- Ties together the two upright side plates of a tracked carrier's chassis and carries the rear of its deck.
- Sizes are from the carrier's middle plane and the floor. The plates' inner faces lie 244 mm to each side.
- Two deck posts, 30 x 30 mm, stand on its top face, 272 mm above the floor and 200 mm to each side.
- Two battery straps take upright M8 bolts through it, 122 mm to each side.
- Each post brings down 1680 N. The tracks push up 312 mm from the middle, and no other piece may be counted on to keep the plates upright at this end. Double the load for kerbs.
- Fore and aft at least 50 mm are free between the gear cases and the batteries.
- Outdoor use; 300 a year.

The posts stand 112 mm inside the tracks, so the member bends along its whole middle with 1680 × 0.112 = 188 N·m, or 376 N·m over a kerb.

A 30 × 30 mm square tube matches the posts and fits the 50 mm. Sawn square to 488 mm, it goes between the plates and is welded there. The weakest sections are at the strap bolts, where both the top and the bottom wall are drilled. With a 3 mm wall about 1540 mm³ of section modulus is left there, which gives 245 MPa over a kerb, so the tube is S355. A 2 mm wall would see about 310 MPa and leave little in hand.

The two upright holes are 12.2 mm, for 12 mm bushes that keep the M8 bolts from crushing the tube. Their bevelled mouths hold the weld, so that it can be dressed flush under the straps. The member is powder coated with the chassis.

The model, in CadQuery:

```python
"""Rear cross member. x runs across the carrier from its middle plane, and z = 0 is the tube's axis, 257 mm above the floor."""

import cadquery as cq

BOTH = (-1, 1)
HEAVY_WALL, TUBE_INSIDE_R = 3, 0.5  # bearers and cross members have the heavy wall
BUSH_D = 12
BUSH_PLAY = 0.2
BUSH_BEVEL = 1.8
TRACK_Y = 312
PLATE_GAP = 116
INNER_T = 10
INNER_Y = TRACK_Y - PLATE_GAP / 2 - INNER_T
FRAME_TUBE = 30
BLOCK_STEP = 122


def square_tube(length, width, height, wall, upright_holes):
    """A length of tube along x with bevelled holes for bushes; upright holes run along z."""
    bore = (
        cq.Workplane("XY")
        .box(length, width - 2 * wall, height - 2 * wall)
        .edges("|X")
        .fillet(TUBE_INSIDE_R)
    )
    tube = (
        cq.Workplane("XY")
        .box(length, width, height)
        .edges("|X")
        .fillet(TUBE_INSIDE_R + wall)
        .cut(bore)
    )
    d = BUSH_D + BUSH_PLAY
    for side in (">Z", "<Z"):
        tube = (
            tube.faces(side)
            .workplane(origin=(0, 0, 0))
            .pushPoints([(x, 0) for x in upright_holes])
            .cskHole(d, d + 2 * BUSH_BEVEL, 90, depth=height / 2)
        )
    return tube


result = square_tube(
    length=2 * INNER_Y,
    width=FRAME_TUBE,
    height=FRAME_TUBE,
    wall=HEAVY_WALL,
    upright_holes=[s * BLOCK_STEP for s in BOTH],
)
```
